We need a hand grip under the tail of a robotic mower, by which the owner lifts the whole machine, up to 8.5 kg. Take the full 83 N in the middle.

Coordinates are x from the centre plane, y from the nose and z from the ground. The grip hangs from two bosses of the chassis, 10 mm across, at x ±55, y 507, with their lower faces at z 74; each takes a 3.5 x 13 mm screw from below. The chassis' rear wall stands at y 488.5 at this height. The floating shell's ribs begin at y 536 and can come 5 mm nearer. Keep at least 50 mm above the ground. Four gloveless fingers must fit round it.

It lives in wet grass and is hosed down. Thirty thousand a year.

Fingers come first. The bar's front face is at y 511, which leaves 22 mm to the chassis wall, and between the two screw posts there are 98 mm for four fingers. Its back at y 524 stays clear of the shell.

A hand lifting from below presses the bar against the bosses, but 10 mm behind the screws, so each screw also holds about 45 N. Once the whole mower is off the ground it hangs nose down, and the hand pulls the bar backward, 8 mm below the bosses' faces. Prying over the boss's 5 mm radius, each screw then holds 41.5 x 8 / 5, about 66 N, which is under 1 MPa of shear on its 9 mm of thread. The bar is a channel open upward, 13 mm deep and 16 high, with a 3 mm floor and 2.5 mm walls. It gives the hand a smooth underside, rounded at 1.5 mm, and moulds without a slide. With 83 N on a 110 mm span the moment is 2.3 N m, and the channel sees about 10 MPa, or 7 MPa when pulled backward, little for PP with 30% glass.

An open channel would hold water, so eight 5 mm holes drain its floor. The screw heads are sunk from below, bearing at z 70.

CAD program (build123d, mm):

```python
"""Rear bar. The grip under the tail: a channel with a row of holes, hung from two screw posts. Two arms reach forward and end just short of the chassis wall."""

import math
from build123d import *

WALL = 3
BAR_POST, BAR_Z, BAR_X, BAR_Y, BAR_HOLES = (55, 507), (58, 74), 63, (511, 524), 8
BAR_SEAT = 70
LARGE = (2.7, 3.9, 8)


def slope(angle):
    return math.tan(math.radians(angle))


def oblong(w, h, r=0, x=0, y=0):
    return [(x + i * w / 2, y + j * h / 2, r) for i, j in ((1, -1), (1, 1), (-1, 1), (-1, -1))]


def corner(points, k):
    """The directions into and out of a corner, the angle between them, and the way outward."""
    before, at, after = (Vector(*points[i % len(points)][:2]) for i in (k - 1, k, k + 1))
    a, b = (at - before).normalized(), (after - at).normalized()
    return a, b, math.atan2(a.cross(b).Z, a.dot(b)), Vector(a.Y + b.Y, -a.X - b.X).normalized()


def grown(points, grow):
    """Corners (x, y, radius), anticlockwise, moved outward by grow."""
    moved = []
    for k, (x, y, *r) in enumerate(points):
        _, _, turn, out = corner(points, k)
        reach = grow / math.cos(turn / 2)
        moved.append((x + out.X * reach, y + out.Y * reach, max(r[0] + math.copysign(1, turn) * grow, 0.3) if any(r) else 0))
    return moved


def outline(points, z=0, grow=0):
    """A closed wire through such corners."""
    bends, edges = [], []
    for k, (x, y, r) in enumerate(grown(points, grow)):
        a, b, turn, out = corner(points, k)
        tip, run = Vector(x, y, z), r * abs(math.tan(turn / 2))
        bends.append((tip - a * run, tip - out * math.copysign(r / math.cos(turn / 2) - r, turn), tip + b * run, r))
    for k, (start, middle, end, r) in enumerate(bends):
        edges += [Edge.make_three_point_arc(start, middle, end)] if r else []
        edges.append(Edge.make_line(end, bends[(k + 1) % len(bends)][0]))
    return Wire(edges)


def eased(solid, z, r):
    """Rounds the edges that lie at height z."""
    return solid.fillet(r, solid.edges().filter_by_position(Axis.Z, z - 0.01, z + 0.01)) if r else solid


def prism(points, z0, z1, draft=1, grow=0, edge=0):
    """An outline drawn from its root at z0 to z1; it narrows by the draft, and its far edge may be rounded."""
    if not draft:
        return eased(Solid.extrude(Face(outline(points, z0, grow)), (0, 0, z1 - z0)), z1, edge)
    return eased(Solid.make_loft([outline(points, z0, grow), outline(points, z1, grow - abs(z1 - z0) * slope(draft))], True), z1, edge)


def post(d, z0, z1, at=(0, 0), draft=0.6):
    """A boss or core pin of diameter d at its root z0."""
    base = Plane((at[0], at[1], z0), x_dir=(1, 0, 0), z_dir=(0, 0, z1 - z0))
    return Solid.make_cone(d / 2, d / 2 - abs(z1 - z0) * slope(draft), abs(z1 - z0), base) if draft else Solid.make_cylinder(d / 2, abs(z1 - z0), base)


def pin(d, z0, z1, at=(0, 0)):
    return post(d, z0, z1, at, 0)


def bore(d, mouth, floor, at=(0, 0)):
    """A cored hole, of diameter d half way down."""
    return post(d + abs(floor - mouth) * slope(0.65), mouth, floor, at, 0.65)


def rib(a, b, z0, z1, t=2, draft=0.6):
    """A rib from a to b, t thick at its root z0."""
    way = Vector(b[0] - a[0], b[1] - a[1])
    return Location((a[0], a[1], 0), math.degrees(math.atan2(way.Y, way.X))) * prism(oblong(way.length, t, 0, way.length / 2), z0, z1, draft)


def twins(solids):
    return [s for solid in solids for s in (solid, solid.mirror(Plane.YZ))]


def ring(points, inner, outer, z0, z1, draft=1):
    """A wall along an outline, between two distances from it."""
    return prism(points, z0, z1, draft, outer) - prism(points, z0, z1, -draft, inner)


low, high = BAR_Z
bar = oblong(2 * BAR_X, BAR_Y[1] - BAR_Y[0], 3, 0, sum(BAR_Y) / 2)
with BuildPart() as grip:
    add(prism(bar, low + WALL, low, 1, 0, 1.5))
    add(ring(bar, -2.5, 0, low + WALL, high))
    add(twins([rib((BAR_X - 1.6, 491), (BAR_X - 1.6, BAR_Y[0] + 2), low + WALL, z, 2.8) for z in (low, high)] + [post(12, low + WALL, z, BAR_POST) for z in (low, high)]))
    add([pin(5, low, low + WALL, ((k - (BAR_HOLES - 1) / 2) * 15.4, sum(BAR_Y) / 2)) for k in range(BAR_HOLES)], mode=Mode.SUBTRACT)
    add(twins([bore(LARGE[1], high, BAR_SEAT, BAR_POST), post(7.4, low, BAR_SEAT, BAR_POST)]), mode=Mode.SUBTRACT)

result = grip.part
```
